This link swings ±132° on a bench robot's shoulder and carries the elbow 325 mm away, with a 10 kg forearm and 6 kg at 275 mm beyond. With heights from its underside, it bolts down on the shoulder reducer's 86 mm output at 36 mm (eight M5 on 75 mm, inside a fixed 107 mm ring that reaches 24 mm with its screw heads) and up to the elbow reducer's 70 mm output at 35 mm (eight M4 on 62 mm); each output has a 4 mm dowel. It also takes M16 stop screws below, 100 mm from the shoulder axis, in line and 17° to either side, an M16 bolt on top, 63 mm before the elbow, two 6 mm setting pins, a top cover on three M3 studs and an 82 mm cap under the elbow. Peak torques are 178 and 73 N m, a crash puts 27 kN on a lower stop, the forearm sweeps past at 50 mm, and 1,000 are made yearly.

At 1,000 a year a gravity die pays, and A356, heat-treated to T6, gives a stiff, light link. The pockets under the deck open downward with 2° of draft, and the outside has 1°. Faces to be machined carry at least 1.5 mm of stock.

The arm is 47 mm deep and 97 mm wide, and 120 mm at the shoulder. An 8 mm deck and side walls of about 7 mm carry the bending. An open channel twists easily, so zigzag ribs, 6 mm thick, divide it into triangles.

The shoulder bore, 110 mm by 32 mm, clears the fixed ring, and a shallow 86 mm seat above it centres the output. At the elbow a 70 mm seat does the same from above, and a 77 mm well below gives access to the eight screws.

The lower stops stand in a solid bar between the pockets. Counterbores 7 mm deep fit closely round their heads, so the casting takes the sideways force of a crash and spares the threads the shear. Past the 0.5 mm lead-in, the 27 kN press on 24 mm by 6.5 mm with 173 MPa; A356 yields at about 185 MPa in T6, but well below 173 MPa as cast, so the heat treatment can't be left out. Round the elbow the top is 1 mm higher, which leaves 2 mm to the forearm.

The part in build123d (millimetres):

```python
"""Inner arm."""

import math
from collections import namedtuple
from build123d import *

INNER_LINK = 325
ARM_Z, FOREARM_Z = 177, 242  # undersides of the links; each link's heights count from there
LEAD_IN = 0.5
EDGE_BREAK = 0.4  # on the castings' machined edges that a hand meets
STOCK = 1.5
CAST_DRAFT = 1.5
PITCH = {3: 0.5, 4: 0.7, 5: 0.8, 6: 1, 8: 1.25, 10: 1.5, 12: 1.75, 16: 2, 32: 1.5}
CLEAR = {3: 3.4, 4: 4.5, 5: 5.5, 10: 11}
COUNTERBORE = {3: (6, 3.3), 4: (8, 4.4), 5: (10, 5.3), 10: (17, 10.3)}
POINT = math.tan(math.radians(20))  # of a 140 degree drill, for each mm of radius
DOWN, UP = (0, 0, -1), (0, 0, 1)
CUT = Mode.SUBTRACT
Holes = namedtuple("Holes", "spots way d depth kind through sink", defaults=("drill", True, None))


def polar(r, angle, centre=(0, 0)):
    return centre[0] + r * math.cos(math.radians(angle)), centre[1] + r * math.sin(math.radians(angle))


def circle_of(d, count, start=0, centre=(0, 0)):
    return [polar(d / 2, start + 360 * k / count, centre) for k in range(count)]


def level(spots, z):
    return [(x, y, z) for x, y in spots]


def rise(height, angle):
    return height * math.tan(math.radians(angle))


def tapped(spots, way, size, depth, through=False):
    return Holes(spots, way, size, depth, "tap", through)


def reamed(spots, way, d, depth, through=False):
    return Holes(spots, way, d, depth, "ream", through)


def screw_holes(spots, way, size, depth, sunk=False):
    return Holes(spots, way, CLEAR[size], depth, sink=COUNTERBORE[size] if sunk else None)


def drilled_depth(holes):
    """How deep the full diameter of a blind hole is drilled, its thread or reamed length included."""
    return holes.depth + {"tap": 3 * PITCH.get(holes.d, 0), "ream": 1, "drill": 0}[holes.kind]


def drill_size(holes):
    return {"tap": round(holes.d - PITCH.get(holes.d, 0), 2), "ream": holes.d - 0.2, "drill": holes.d}[holes.kind]


Reducer = namedtuple("Reducer", "outside spigot ring bolts screw flex race output length output_bolts output_screw")
SIZE_25, SIZE_20 = Reducer(107, 85, 25, 96, 4, 63, 82, 86, 41, 75, 5), Reducer(93, 72, 18, 82, 3, 52, 70, 70, 33, 62, 4)
OUTPUT_SCREWS = 8
REDUCER_SPIGOT = 3
DOWEL_D = 4
ZERO_PIN = 6  # reamed holes that a setting pin lines up, to give the encoders their zero
STOP_R = 100
STOP_SCREW = 16
STOP_HEAD = 24
STOP_SINK = 7
STOP_L = 20
STOP_SEAT = STOP_HEAD + 0.2
STOP_SPARE = 17  # two sleeved screws in the spare holes, in place of the middle one, take so many degrees off the range on each side
ARM_STOPS = [polar(STOP_R, 180 + k * STOP_SPARE) for k in (0, -1, 1)]
ELBOW_STOP_R = 63
ELBOW_BOLT = 16
ELBOW_BUFFER_D = 32
ELBOW_STOP_DECK = 22
SHOULDER_ZERO = (43, 54)  # the setting pin's hole in the robot's base; the arm's hole stands over it with the shoulder at -90 degrees
ARM_H, ARM_HALF, ARM_HEAD_R, ARM_KINK, ARM_BLEND, ARM_EDGE = 47, 48.5, 60, -100, 200, 0.8
ARM_DRAFT = 1
ELBOW = (-INNER_LINK, 0)
ARM_BORE, ARM_BORE_H, ARM_PILOT_H = 110, 32, 4
ELBOW_REDUCER_Z = REDUCER_SPIGOT  # in the forearm
ELBOW_SEAT_Z = FOREARM_Z + ELBOW_REDUCER_Z - SIZE_20.length - ARM_Z
ELBOW_WELL_D = 77
ELBOW_WELL_H = 25
ELBOW_CAP_D = 82
ELBOW_CAP_RECESS = 4.5
CAP_BOSS_D = 16
ELBOW_CAP_SEAT = ELBOW_CAP_D + 0.6
TRUSS, TRUSS_HALF, RIB, ARM_DECK = (-114, -157, -200, -243), 44.5, 6, 8
STOP_BAY_END, STOP_BAR_END = -280, -79  # of the pocket under the elbow's stop bolt, and of the bar that takes the shoulder's
STUDS = [(-68, -27), (-157, -12), (-230, -16)]
ARM_PAD_END, ARM_PAD_H = -266, 1  # the raised face round the elbow
ARM_PAD_TOP = ARM_H + ARM_PAD_H
ARM_ZERO, ZERO_BOSS_W = (-SHOULDER_ZERO[1], SHOULDER_ZERO[0]), 18  # the boss guides the setting pin through the arm's whole depth
ARM_STOP = polar(ELBOW_STOP_R, 0, ELBOW)
ELBOW_ZERO = (54, 22)  # from the elbow's axis; both links' holes line up with the arm stretched out
ARM_HOLES = {
    "shoulder": screw_holes(level(circle_of(SIZE_25.output_bolts, OUTPUT_SCREWS, 22.5), ARM_H), DOWN, 5, ARM_H - ARM_BORE_H - ARM_PILOT_H, True),
    "elbow": screw_holes(level(circle_of(SIZE_20.output_bolts, OUTPUT_SCREWS, 22.5, ELBOW), ELBOW_SEAT_Z), DOWN, 4, ELBOW_SEAT_Z - ELBOW_WELL_H),
    "shoulder dowel": reamed([(SIZE_25.output_bolts / 2, 0, ARM_H)], DOWN, DOWEL_D, ARM_H - ARM_BORE_H - ARM_PILOT_H, True),
    "elbow dowel": reamed([(SIZE_20.output_bolts / 2 - INNER_LINK, 0, ELBOW_SEAT_Z)], DOWN, DOWEL_D, ELBOW_SEAT_Z - ELBOW_WELL_H, True),
    "shoulder zero": reamed(level([ARM_ZERO], 0), UP, ZERO_PIN, ARM_H, True),
    "elbow zero": reamed([(ELBOW_ZERO[0] - INNER_LINK, ELBOW_ZERO[1], ARM_PAD_TOP)], DOWN, ZERO_PIN, ELBOW_STOP_DECK + ARM_PAD_H, True),
    "shoulder stops": Holes(level(ARM_STOPS, 0), UP, STOP_SCREW, STOP_SINK + STOP_L + 3, "tap", False, (STOP_SEAT, STOP_SINK)),
    "elbow stop": tapped(level([ARM_STOP], ARM_H), DOWN, ELBOW_BOLT, ELBOW_STOP_DECK, True),
    "cover": screw_holes(level(STUDS, ARM_H), DOWN, 3, ARM_DECK),
    "cap": tapped(level([ELBOW], ELBOW_CAP_RECESS), UP, 4, 10),
}


def broken(points):
    """A profile of (r, z) corners; a third number breaks that corner with a chamfer."""
    out = []
    for before, corner, after in zip([points[-1], *points], points, [*points[1:], points[0]]):
        if len(corner) == 2:
            out.append(corner)
            continue
        for other in (before, after):
            share = corner[2] / math.dist(corner[:2], other[:2])
            out.append(tuple(a + (b - a) * share for a, b in zip(corner[:2], other[:2])))
    return out


def spun(points):
    return Solid.revolve(Face(Wire.make_polygon([(r, 0, z) for r, z in broken(points)])), 360, Axis.Z)


def turn(points, spots=((0, 0),), mode=Mode.ADD):
    """Revolves a profile about an upright axis at each spot."""
    with Locations(*spots):
        add(spun(points), mode=mode)


def drum(d, z0, z1, spots=((0, 0),), mode=Mode.ADD):
    turn([(0, z0), (d / 2, z0), (d / 2, z1), (0, z1)], spots, mode)


def seat(d, mouth, floor, spots=((0, 0),)):
    """A bore with a lead-in at its mouth."""
    way = math.copysign(LEAD_IN, floor - mouth)
    turn([(0, mouth), (d / 2 + LEAD_IN, mouth), (d / 2, mouth + way), (d / 2, floor), (0, floor)], spots, CUT)


def prism(sketch, z0, z1, taper=0, mode=Mode.ADD):
    """Extrudes a sketch from z0 to z1; with taper it narrows on the way."""
    faces = [Pos(0, 0, z0) * (face if face.normal_at().Z * (z1 - z0) > 0 else -face) for face in sketch.faces()]
    extrude(Sketch(faces), abs(z1 - z0), taper=taper, mode=mode)


def boss(sketch, top, bottom, draft=CAST_DRAFT, mode=Mode.ADD):
    """A cast or moulded feature that has the sketch's size at its top and spreads toward its root."""
    prism(Sketch([Face(face.outer_wire().offset_2d(rise(abs(top - bottom), draft))) for face in sketch.faces()]), bottom, top, draft, mode)


def cored(sketch, mouth, floor, r):
    """A cast pocket: 2 degrees of draft, and its floor filleted."""
    with BuildPart() as plug:
        prism(sketch, mouth, floor, 2)
        fillet(plug.edges().filter_by_position(Axis.Z, floor - 0.01, floor + 0.01), r)
    return plug.part


def cut_holes(*patterns):
    for holes in patterns:
        r, depth = holes.d / 2, holes.depth
        mouth = [(r, 0)]
        if holes.sink:
            wide, deep = holes.sink
            mouth = [(wide / 2, 0), (wide / 2, deep), (r, deep)] if deep else [(wide / 2, 0), (r, wide / 2 - r)]
        floor = [(0, depth)]
        if not holes.through:
            core, bottom = drill_size(holes) / 2, drilled_depth(holes)
            floor = [(core, depth), (core, bottom)] * (holes.kind != "drill") + [(0, bottom + core * POINT)]
        with Locations(*(Plane(spot, z_dir=holes.way).location for spot in holes.spots)):
            add(spun([(0, 0), *mouth, (r, depth), *floor]), mode=CUT)


def oblong(x0, x1, y0, y1, r):
    with BuildSketch() as sketch:
        with Locations(((x0 + x1) / 2, (y0 + y1) / 2)):
            RectangleRounded(abs(x1 - x0), abs(y1 - y0), r) if r else Rectangle(abs(x1 - x0), abs(y1 - y0))
    return sketch.sketch


def discs(d, spots=((0, 0),)):
    with BuildSketch() as sketch:
        with Locations(*spots):
            Circle(d / 2)
    return sketch.sketch


def polygon(corners, r=0):
    with BuildSketch() as sketch:
        with BuildLine():
            Polyline(*corners, close=True)
        make_face()
        if r:
            fillet(sketch.vertices(), r)
    return sketch.sketch


def arm_outline(inset=0):
    half, head = ARM_HALF - inset, ARM_HEAD_R - inset
    bearing = math.degrees(math.atan2(ARM_HALF, ARM_KINK) - math.acos(ARM_HEAD_R / math.hypot(ARM_HALF, ARM_KINK)))
    x, y = polar(head, bearing)
    kink = x - (y - half) / math.tan(math.radians(bearing - 90))
    with BuildSketch() as sketch:
        with BuildLine():
            Polyline((-INNER_LINK, -half), (kink, -half), (x, -y))
            ThreePointArc((x, -y), (head, 0), (x, y))
            Polyline((x, y), (kink, half), (-INNER_LINK, half))
            ThreePointArc((-INNER_LINK, half), (-INNER_LINK - half, 0), (-INNER_LINK, -half))
        make_face()
        fillet(sketch.vertices().filter_by_position(Axis.X, kink - 1, kink + 1), ARM_BLEND + inset)
    return sketch.sketch


def truss_pockets():
    """Three-cornered pockets between zigzag ribs, which keep the open arm from twisting."""
    nodes = [(x, TRUSS_HALF * (-1) ** (k + 1)) for k, x in enumerate(TRUSS)]
    nodes = [(nodes[0][0], -nodes[0][1]), *nodes, (nodes[-1][0], -nodes[-1][1])]
    with BuildSketch() as sketch:
        for corners in zip(nodes, nodes[1:], nodes[2:]):
            add(Face(polygon(corners).wire().offset_2d(-RIB / 2 - 5, kind=Kind.INTERSECTION).offset_2d(5)))
    return sketch.sketch


def shoulder_pocket():
    """Between the reducer's wall and the bar for the stop screws."""
    with BuildSketch() as sketch:
        add(oblong(STOP_BAR_END, 0, -TRUSS_HALF, TRUSS_HALF, 0))
        Circle(ARM_BORE / 2 + RIB, mode=CUT)
        add(oblong(ARM_ZERO[0] - ZERO_BOSS_W / 2, 0, ARM_ZERO[1] - ZERO_BOSS_W / 2, ARM_HEAD_R, 0), mode=CUT)
        fillet(sketch.vertices(), 4)
    return sketch.sketch


def stop_bay():
    return oblong(STOP_BAY_END, TRUSS[-1] - RIB / 2, RIB / 2 - TRUSS_HALF, TRUSS_HALF - RIB / 2, 5)


def arm_casting():
    low, high = -STOCK, ARM_PAD_TOP + STOCK
    with BuildPart() as arm:
        prism(arm_outline(-rise(STOCK, ARM_DRAFT)), low, high, ARM_DRAFT)
        for pocket in [*truss_pockets().faces(), shoulder_pocket()]:
            add(cored(pocket, low, ARM_H - ARM_DECK, 2), mode=CUT)
        add(cored(stop_bay(), low, ARM_H - ELBOW_STOP_DECK, 2), mode=CUT)
        for spot in ARM_STOPS:
            add(cored(discs(STOP_SCREW - 4, [spot]), low, STOP_SINK + STOP_L, 2), mode=CUT)
        add(cored(discs(ARM_BORE - 2 * STOCK), low, ARM_BORE_H - STOCK, 3), mode=CUT)
        add(cored(discs(ELBOW_WELL_D - 2 * STOCK, [ELBOW]), low, ELBOW_WELL_H - STOCK, 3), mode=CUT)
        boss(discs(CAP_BOSS_D - 2, [ELBOW]), ELBOW_CAP_RECESS - STOCK, ELBOW_WELL_H - STOCK, 2)
        add(cored(discs(SIZE_20.output - 2 * STOCK, [ELBOW]), high, ELBOW_SEAT_Z + STOCK, 3), mode=CUT)
    return arm.part


with BuildPart() as arm:
    add(arm_casting())
    drum(3 * INNER_LINK, 0, ARM_PAD_TOP, mode=Mode.INTERSECT)
    chamfer(arm.faces().sort_by(Axis.Z)[-1].outer_wire().edges(), ARM_EDGE + ARM_PAD_H)
    chamfer([edge for wire in arm.faces().sort_by(Axis.Z)[0].wires() if len(wire.edges()) > 1 for edge in wire.edges()], EDGE_BREAK)
    prism(oblong(ARM_PAD_END, 2 * ARM_HEAD_R, -2 * ARM_HEAD_R, 2 * ARM_HEAD_R, 0) + discs(ELBOW_BUFFER_D + 2, [ARM_STOP]), ARM_H, ARM_PAD_TOP, mode=CUT)
    seat(ARM_BORE, 0, ARM_BORE_H)
    seat(SIZE_25.output, ARM_BORE_H, ARM_BORE_H + ARM_PILOT_H)
    seat(SIZE_20.output, ARM_PAD_TOP, ELBOW_SEAT_Z, [ELBOW])
    seat(ELBOW_CAP_SEAT, 0, ELBOW_CAP_RECESS, [ELBOW])
    seat(STOP_SEAT, 0, STOP_SINK, ARM_STOPS)
    turn([(CAP_BOSS_D / 2, 0), (ELBOW_WELL_D / 2, 0), (ELBOW_WELL_D / 2, ELBOW_WELL_H), (CAP_BOSS_D / 2, ELBOW_WELL_H)], [ELBOW], CUT)
    cut_holes(*ARM_HOLES.values())

result = arm.part
```
